Job: the cutting edge of a timber grapple's jaw. It slides under logs, breaks them loose from frozen ground and ties the ends of two tines together.

The tines' inner faces are 401.6 mm apart. Each tine is 15.88 mm thick, and the edge is welded between them. Their noses give a seat about 30 mm high, running back from the edge, and need some 7 mm of land for a fillet above and below.

Worst load is 28 kN square to its face at mid-span, when the whole thrust of the cylinder lands on this jaw. Stones, sand and frozen soil wear it all day. It must get under a log without splitting the bark too deeply. 400 a year.

A flat bar across the gap does both jobs. At 90 x 15.88 mm, less its bevel, the section modulus is about 3,040 mm³. With the ends held firmly by their welds, 28 kN at mid-span gives 28,000 × 401.6/8/3,040 = 460 MPa; with free ends it would be twice that. S355 would bend in either case. Wear steel of 450 HB carries both, and it also answers the sand and stones.

The thickness of 15.88 mm fits the 30 mm seat and leaves the 7 mm land on both faces.

The front is bevelled at 25° to slide under a log. It stops at a 3 mm land, because a knife edge would chip on stones and cut the timber. The plate is plasma cut, then bevelled.

The model, in build123d:

```python
"""Outer jaw tip."""

import math
from build123d import *

SIDE_PLAY = 1.25  # on either side of a boss or an eye
HOOD_T = 12.7
CHEEK_Y = 160
BUSH_FLANGE_T = 2.5
BUSH_RECESS = 1.25
BOSS_L = 57
BOSS_COLLAR_L = 6
TIP_T, TIP_W, TIP_LAND, TIP_BEVEL = 15.88, 90, 3, 25
OUTER_BOSS_Y = CHEEK_Y - HOOD_T  # the collars of the outer jaw's bosses lie on the inside of the hood's cheeks
BOSS_ROOM = BUSH_FLANGE_T - BUSH_RECESS + SIDE_PLAY  # from the end of a boss to the jaw
OUTER_TINE_Y = OUTER_BOSS_Y - BOSS_COLLAR_L + BOSS_L + BOSS_ROOM
half = OUTER_TINE_Y

with BuildPart() as tip:
    with BuildSketch(Plane.XZ):
        Polygon((0, 0), (TIP_W, 0), (TIP_W, TIP_T), ((TIP_T - TIP_LAND) / math.tan(math.radians(TIP_BEVEL)), TIP_T), (0, TIP_LAND), align=None)
    extrude(amount=half, both=True)

result = tip.part
```
